- Passes the push of a key's tip to a spring inside a small clutch driver, and has to stay captive in it.
- Datum: the driver's rear face, on its axis.
- Driver: 3.8 mm bore from the datum to 10.5 mm deep, then a floor 1.5 mm thick with a 2.5 mm hole.
- Spring: round the plunger, 3.6 mm outside, 0.4 mm wire, held at 9 mm length against that floor with 3.4 N.
- Key's tip: bears from 1.2 mm above the axis upwards, and pushes up to 2.1 mm past the datum while the driver stands still.
- Beyond the floor: a return spring with 4.4 mm inside diameter surrounds whatever comes through.
- Put in from the datum side, after the spring. 100,000 a year.

This is a rivet in shape and in use, so it is headed from C260 brass wire, which takes cold working well.

The head is 3.7 mm across, nearly filling the bore. Its edge lies 1.85 mm from the axis, so the key's tip, starting at 1.2 mm, overlaps it by 0.65 mm. A head much smaller would miss the key. It is 1.5 mm thick, which leaves the spring its 9 mm.

The 2.4 mm stem fits inside the spring (2.8 mm) and slides in the 2.5 mm hole. It comes through the floor 12 mm from the datum, and there its end is riveted over to 3.4 mm, 0.7 mm thick. That is too wide for the hole, yet clear of the return spring.

The riveted end holds the spring's preload. The stem can't be gripped during riveting, since driver and spring surround it. A straight blow could swell it by the 0.1 mm that it has to spare in the hole, and jam it in the floor. So the end is formed by orbital riveting, which needs far less force, with the head on a flat anvil and the driver held down against it.

The part in CadQuery (millimetres):

```python
"""Plunger. Its head is at the origin. The end of the stem is riveted over beyond the floor of the clutch driver, in which it slides."""

import cadquery as cq

CLUTCH_L = 12
PLUNGER_D = 3.7
PLUNGER_HEAD_L = 1.5
STEM_D = 2.4
RIVET_D = 3.4
RIVET_L = 0.7
riveted = True

end_d = RIVET_D if riveted else STEM_D
plunger = (
    cq.Workplane("XY")
    .circle(PLUNGER_D / 2)
    .extrude(PLUNGER_HEAD_L)
    .union(cq.Workplane("XY").circle(STEM_D / 2).extrude(CLUTCH_L))
    .union(
        cq.Workplane("XY")
        .workplane(offset=CLUTCH_L)
        .circle(end_d / 2)
        .extrude(RIVET_L * (RIVET_D / end_d) ** 2)
    )
)

result = plunger
```
